- Keeps rain out of a crane's electrical house and carries its cooler.
- Datum: the middle of the house, at the top of the walls.
- Walls: 2,406 mm wide and 8,012 mm long outside, of thin sheet, all at one height. Nothing supports the roof between them.
- Cooler: 1,400 × 900 mm, 160 kg, in the middle. Its two air ducts need 400 mm openings, 700 mm apart along the house.
- Water must drip clear of the long walls.
- Cabinets inside end about 0.7 m below the roof.
- Outdoors, −15 to 45 °C, storms to 40 m/s.
- 30 a year.

The roof spans 2.4 m with nothing under it, so it needs more thickness than a wall. It is one sheet of 6 mm S235, welded to the long walls.

Taken as a strip, the bare 6 mm sheet would sag by about 53 mm under its own weight, and the cooler would add up to 80 mm where it stands. Dry, that would still clear the cabinets. Half the thickness would sag at least four times as far. There is no slope, so water would stand in the middle, round the cooler's ducts, and the bare sheet is too weak for it. The strip resists each millimetre of sag with only 11.1 N/m², and each millimetre of water weighs 9.8 N/m². A full pool would so deepen the 133 mm dip about eightfold, to over a metre in this sum, and the cabinets are 0.7 m down.

So six flat bars, 80 × 10 mm and 2,500 mm long, are welded on edge across the top at 800, 2,000 and 3,200 mm to either side of the middle. Even without the sheet's help they sag by only about 6 mm under roof and cooler, and the sheet between them by about 3 mm more. With no slope, about 10 mm of water will still stand in the middle, but so little hardly deepens the dip, and the rest runs off between the bars to the long edges. The cooler's frame comes with the cooler and gets an unbroken weld all round, to keep that water out of the ducts. The sheet stays in one piece without a seam.

Both long edges are folded down by 100 mm. They hang 77 mm outside the walls, so water drips clear, and they stiffen the edges. At 8,200 mm the sheet stands out 94 mm over each end wall.

The two 400 mm duct openings are cut before folding, and the bars are welded on after it, with the sheet held flat. The cooler's frame is welded on round the two openings.

The model, in CadQuery:

```python
"""House roof. X runs across the house, Y up from the top of the walls, and Z along the house."""

import cadquery as cq


def both_sides(half):
    """A symmetric outline from either half, given in order."""
    return [*half, *((-x, *rest) for x, *rest in reversed(half))]


def row(count, pitch, middle=0):
    return [middle + (k - (count - 1) / 2) * pitch for k in range(count)]


FOLD = 4  # inside radius of a fold, in thicknesses
SHEET = 3
HOUSE_L = 8000
HOUSE_W = 2400

ROOF_THICK = 2 * SHEET
ROOF_L = HOUSE_L + 200
ROOF_LINE = both_sides([(HOUSE_W / 2 + 80, -100), (HOUSE_W / 2 + 80, 0)])
ROOF_TOP = both_sides([(HOUSE_W / 2 + 80 + ROOF_THICK, -100), (HOUSE_W / 2 + 80 + ROOF_THICK, ROOF_THICK)])
ROOF_BAR, ROOF_BAR_Z = (2500, 80, 10), (800, 2000, 3200)  # length, height and thickness; places to either side of the middle

roof = (
    cq.Workplane("XY")
    .workplane(offset=-ROOF_L / 2)
    .polyline(ROOF_LINE + ROOF_TOP[::-1])
    .close()
    .extrude(ROOF_L)
)
roof = roof.edges("|Z").edges(">>Y[-2]").fillet(FOLD * ROOF_THICK)
roof = roof.edges("|Z").edges(">Y").fillet((FOLD + 1) * ROOF_THICK)

# the cooler's two ducts; its frame is welded on round them without a break
ducts = (
    cq.Workplane("XZ")
    .pushPoints([(0, z) for z in row(2, 700)])
    .circle(400 / 2)
    .extrude(100, both=True)
)

# bars on edge, so that standing water can't deepen the dip
bars = (
    cq.Workplane("XY")
    .pushPoints([(0, ROOF_THICK + ROOF_BAR[1] / 2, side * z) for side in (-1, 1) for z in ROOF_BAR_Z])
    .box(*ROOF_BAR)
)

result = roof.cut(ducts).union(bars)
```
